Two of these sit inside a drone's wing, 45 mm either side of the middle, and pass the wing's lift to the fuselage. That makes 120 a year.

Datum: the leading edge, with the chord as base line. The wing is 280 mm deep and 14% thick, with skins of 1 mm.
- The main spar, 28 mm in diameter, crosses 84 mm aft and 5 mm above the chord line.
- A trailing edge strip begins 252 mm aft.
- Two M6 bolts stand 54 and 208 mm aft of the leading edge. They lean 4° from square to the chord, with their lower ends aft.
- On each bolt a metal post of 16 mm diameter comes from the fuselage side, with a sleeve of 10 mm diameter and 12 mm length. An 18 mm washer bears on the sleeve's end. The post's shoulder lies 12 mm below the chord line in front and 1.5 mm below it at the rear.
- A 3 mm lead runs spanwise 117 mm aft.

In a 4 g gust each block passes about 480 N. The bolts must stay tight for years.

The block has to fill the wing's section, hold the spar and take two leaning, stepped bolt holes. Sintered PA12 gives all of that in one piece, where a machined block would need a second setting at 4°.

It is 26 mm wide. The spar then bears on 28 x 26 = 728 mm², so 480 N makes only 0.7 MPa. The outline lies 0.1 mm inside the skins for the bond and ends at 252 mm. The spar hole has the same 0.1 mm all round.

Plastic creeps under a tight bolt. So each bolt hole is 10.2 mm wide over 12 mm, just the length of the metal sleeve, and the bolt clamps metal. Wider steps of 19 and 16.4 mm take the washer and the post.

Two slots lighten the block between nose, spar and bolts. The rear one, 76 x 20 mm, also passes the lead.

The model, in build123d:

```python
"""Wing block, drawn upside down: from the leading edge, x runs aft along the chord and y down, toward the fuselage.

z runs along the span, from the middle of the block's width.
"""

import math
from functools import cache
from build123d import *

GLUE = 0.1
PLY = 6  # thickness of the fuselage's frames
CUT = Mode.SUBTRACT
COMMON = Mode.INTERSECT
WING_FRAME_X = 32
BAY_FRAME_X = 224
CLEAT_HOLE_X = 16
CHORD, INCIDENCE, WING_Z, SKIN = 280, 4, 130, 1
FOIL = [  # corners of a 14% section with 2% camber, each with its radius
    (CHORD, 1.1, 0), (85, 15.5, 600), (22, 13.5, 80), (0, 4.5, 7), (0, -6.5, 8),
    (26, -20, 100), (74, -24.9, 470), (155, -24.2, 600), (CHORD, -1.1, 0),
]
SPAR = (84, -5)
SPAR_D = 28
WING_PLUG = (135, -5)
PLUG_SIZE = (20, 12)
RIB_END = 252
BLOCK_WIDTH, BOLT_SEAT_Z, POST_Z, POST_D, SLEEVE_D = 26, 134, 146, 16, 10
WING_WASHER = (6.4, 18, 0, 1.6)  # DIN 9021 M6
WING_BOLT_XS = (WING_FRAME_X + PLY + CLEAT_HOLE_X, BAY_FRAME_X - CLEAT_HOLE_X)


def polar(radius, angle):
    return Vector(radius * math.cos(math.radians(angle)), radius * math.sin(math.radians(angle)))


@cache
def foil_bends():
    """Centre, radius, first angle and turn of each bend of the wing's section."""
    bends = []
    for before, (u, v, radius), after in zip(FOIL, FOIL[1:], FOIL[2:]):
        heading = math.degrees(math.atan2(v - before[1], u - before[0]))
        turn = (math.degrees(math.atan2(after[1] - v, after[0] - u)) - heading) % 360
        start = Vector(u, v) - polar(radius * math.tan(math.radians(turn / 2)), heading)
        bends.append((start + polar(radius, heading + 90), radius, heading - 90, turn))
    return bends


@cache
def foil_edges(inset=0, until=CHORD):
    """From the trailing edge along the belly face, round the nose and back."""
    bends = foil_bends()
    arcs = [[centre + polar(radius - inset, first + turn * t) for t in (0, 0.5, 1)] for centre, radius, first, turn in bends]
    ways = polar(1, bends[0][2] - 90), polar(1, bends[-1][2] + bends[-1][3] + 90)
    ends = [point + way * ((until - point.X) / way.X) for point, way in zip((arcs[0][0], arcs[-1][2]), ways)]
    edges, last = [], ends[0]
    for arc in arcs:
        edges += [Edge.make_line(last, arc[0]), Edge.make_three_point_arc(*arc)]
        last = arc[2]
    return [*edges, Edge.make_line(last, ends[1])]


@cache
def foil_line(inset=0, until=CHORD):
    return Wire(foil_edges(inset, until))


@cache
def foil(inset=0, until=CHORD):
    line = foil_line(inset, until)
    return Face(Wire([*line.edges(), Edge.make_line(line @ 1, line @ 0)]))


def peg(places, diameter, low, high, mode=CUT):
    """A hole or a boss along z of each place, in the part that is being built."""
    with Locations(*[place * Pos(0, 0, (low + high) / 2) for place in places]):
        Cylinder(diameter / 2, high - low, mode=mode)


WING = Pos(0, 0, WING_Z) * Rot(0, -INCIDENCE, 0)


def rib_at(y):
    return WING * Plane.XZ.offset(-y).location


def foil_part(outer, inner=None, between=(-10, CHORD + 10), face=0):
    """What lies between two insets of the section and two stations of the chord, on one face or both."""
    with BuildSketch() as sketch:
        add(foil(outer, min(CHORD, max(between[1], 240))))
        if inner is not None:
            add(foil(inner, 250), mode=CUT)
        with Locations((sum(between) / 2, SPAR[1] + 30 * face)):
            Rectangle(between[1] - between[0], 60 if face else 120, mode=COMMON)
    return sketch.sketch


RIB_WINDOWS = [(40, -3, 34, 18), (135, -5, 52, 18)]  # station, height, length, width


def rib(thickness, until=RIB_END, windows=RIB_WINDOWS, holes=(), plug=False):
    with BuildPart() as part:
        with BuildSketch():
            add(foil_part(SKIN + GLUE, between=(-10, until)))
            for centre, diameter in ((SPAR, SPAR_D), *holes):
                with Locations(centre):
                    Circle(diameter / 2 + GLUE, mode=CUT)
            for u, v, length, width in windows:
                with Locations((u, v)):
                    SlotOverall(length, width, mode=CUT)
            if plug:
                with Locations(WING_PLUG):
                    Rectangle(*(size + 2 * GLUE for size in PLUG_SIZE), mode=CUT)
        extrude(amount=thickness / 2, both=True)
    return part.part


@cache
def make_wing_block():
    upright = [rib_at(0).inverse() * Pos(x, 0, 0) for x in WING_BOLT_XS]
    with BuildPart() as part:
        add(rib(BLOCK_WIDTH, windows=[(24, -2, 30, 16), (148, -5, 76, 20)]))
        peg(upright, SLEEVE_D + 2 * GLUE, BOLT_SEAT_Z, POST_Z)
        peg(upright, WING_WASHER[1] + 1, 100, BOLT_SEAT_Z)
        peg(upright, POST_D + 0.4, POST_Z, 160)
    return part.part


result = make_wing_block()
```
